This ring holds a spindle's main bearing in its housing and carries the oil seal in front of it. A machine table has three, so 600 are needed a year.

Depths are from the housing's face, in mm. In one of the three places, not the sleeve's, everything lies 15 deeper, the turning flange too.

- Housing: recess 152 across and 10 deep; eight M5 threads on a 138 circle in its floor.
- Bearing: outer ring 120 across, its front face 14 deep, or up to 0.2 deeper with tolerances. It must always be clamped.
- In one of the three places a sleeve, 120 outside and 110 inside, is clamped instead. The 110 bearing in it must stay free to slide 0.5 forward.
- Seal: 90 × 110 × 12, on a turning hub of 90.
- A turning flange passes 1 in front of the housing's face, so nothing may stand proud.
- Pull along the spindle: about 1 kN.
- Oil behind, flood coolant in front.

Clamping and sealing share one ring here, turned from C45. Spigot, clamping face and seal bore are cut in one chucking, so the seal runs true to the housing; the ring is then blackened.

The 119.9 mm spigot reaches 14 mm deep, while the flange that takes the screws is only 9.7 mm thick. It therefore stands 0.3 mm off the recess's floor, and the screws still clamp a ring that lies 0.2 mm deeper.

An O-ring bridges that gap. Its 1.3 mm groove and the gap give a 2 mm cord 1.6 mm of room, a squeeze of 20%. It lies inside the screw circle, so no oil reaches the threads.

The 110 mm seal bore opens to 111 mm at the clamping face, which keeps that face off the sliding bearing. It is 13 mm deep, so the seal nominally sits 1 mm back from that bearing. A 1 mm lip keeps the seal from coming out in front.

A thicker lip of 1.5 mm would not assure the 0.5 mm slide: a sleeve that lies 0.2 mm deeper brings the seal as much closer, and a seal may be 0.3 mm over its width, which together would leave nothing. The 1 mm lip leaves the bearing its 0.5 mm even then.

Eight M5 screws share the pull at about 125 N each, with their heads sunk 5.5 mm.

CAD program (FreeCAD, mm):

```python
"""Bearing retainer."""

import math

import FreeCAD as App
import Part
from FreeCAD import Vector

COVER_FIT = 0.1
EDGE = 0.5  # broken edges
CLEAR = {3: 3.4, 4: 4.5, 5: 5.5, 6: 6.6, 8: 9, 10: 11, 12: 13, 20: 20.3, 32: 32.3}  # screws and glands
SINK = {4: (8, 4.5), 5: (9.5, 5.5), 6: (11, 6.5), 8: (13.5, 8.5), 10: (18, 11)}  # counterbores: across, deep
CORD = 2
GROOVE_W = 2.7
BEARING_OD = 120
BEARING_AT = 14
RETAINER_D, RETAINER_T, RETAINER_PCD, RETAINER_LIP = 152, 10, 138, 1  # a thicker lip would bring the seal too near the sliding bearing
RETAINER_NIP, RETAINER_GROOVE = 0.3, 1.3  # the retainer stands off its seat, so that it clamps even the narrowest outer ring
RETAINER_FACE = RETAINER_T - RETAINER_NIP
HUB_D = 90
HUB_SEAL = (90, 110, 12)
O_RINGS = {"Glass": 28, "Eccentric": 32.5, "Piston inner": 57.5, "Cap": 68.5, "Nose": 70, "Retainer": 122, "Carrier": 131.5, "Piston outer": 144, "Brake cover": 147, "Platter": 152, "Flange": 158}  # bores


def ring_of(pcd, count, z=0, start=0):
    angles = [math.radians(start + 360 * k / count) for k in range(count)]
    return [Vector(pcd / 2 * math.cos(a), pcd / 2 * math.sin(a), z) for a in angles]


def screw_holes(seats, d, through, sunk):
    """Clearance holes under the heads' seats, and counterbores over them."""
    holes = [Part.makeCylinder(CLEAR[d] / 2, through, seat, Vector(0, 0, -1)) for seat in seats]
    return holes + [Part.makeCylinder(SINK[d][0] / 2, sunk, seat) for seat in seats]


def turned(points):
    """Revolves a section of (diameter, z) about z; a third number chamfers that corner."""
    spots, section = [Vector(p[0] / 2, 0, p[1]) for p in points], []
    for k, p in enumerate(points):
        neighbours = (spots[k - 1], spots[(k + 1) % len(spots)])
        section += [spots[k] + (n - spots[k]).normalize() * p[2] for n in neighbours] if len(p) > 2 else [spots[k]]
    face = Part.Face(Part.makePolygon(section + section[:1]))
    return face.revolve(Vector(0, 0, 0), Vector(0, 0, 1), 360)


def groove_sides(bore):
    return bore + CORD - GROOVE_W, bore + CORD + GROOVE_W


def face_groove(bore, z, deep):
    inner, outer = groove_sides(bore)
    base = Vector(0, 0, z)
    return Part.makeCylinder(outer / 2, deep, base).cut(Part.makeCylinder(inner / 2, deep, base))


RETAINER_SEATS = ring_of(RETAINER_PCD, 8, -SINK[5][1], 22.5)

retainer = turned([(HUB_D + 1, 0), (RETAINER_D - 0.4, 0, EDGE), (RETAINER_D - 0.4, -RETAINER_FACE, EDGE), (BEARING_OD - COVER_FIT, -RETAINER_FACE), (BEARING_OD - COVER_FIT, -BEARING_AT, EDGE),
                   (HUB_SEAL[1], -BEARING_AT, EDGE), (HUB_SEAL[1], -RETAINER_LIP), (HUB_D + 1, -RETAINER_LIP)])
retainer = retainer.cut(face_groove(O_RINGS["Retainer"], -RETAINER_FACE, RETAINER_GROOVE))
retainer = retainer.cut(screw_holes(RETAINER_SEATS, 5, RETAINER_T, RETAINER_T))

result = retainer.removeSplitter()
Part.show(result)
```
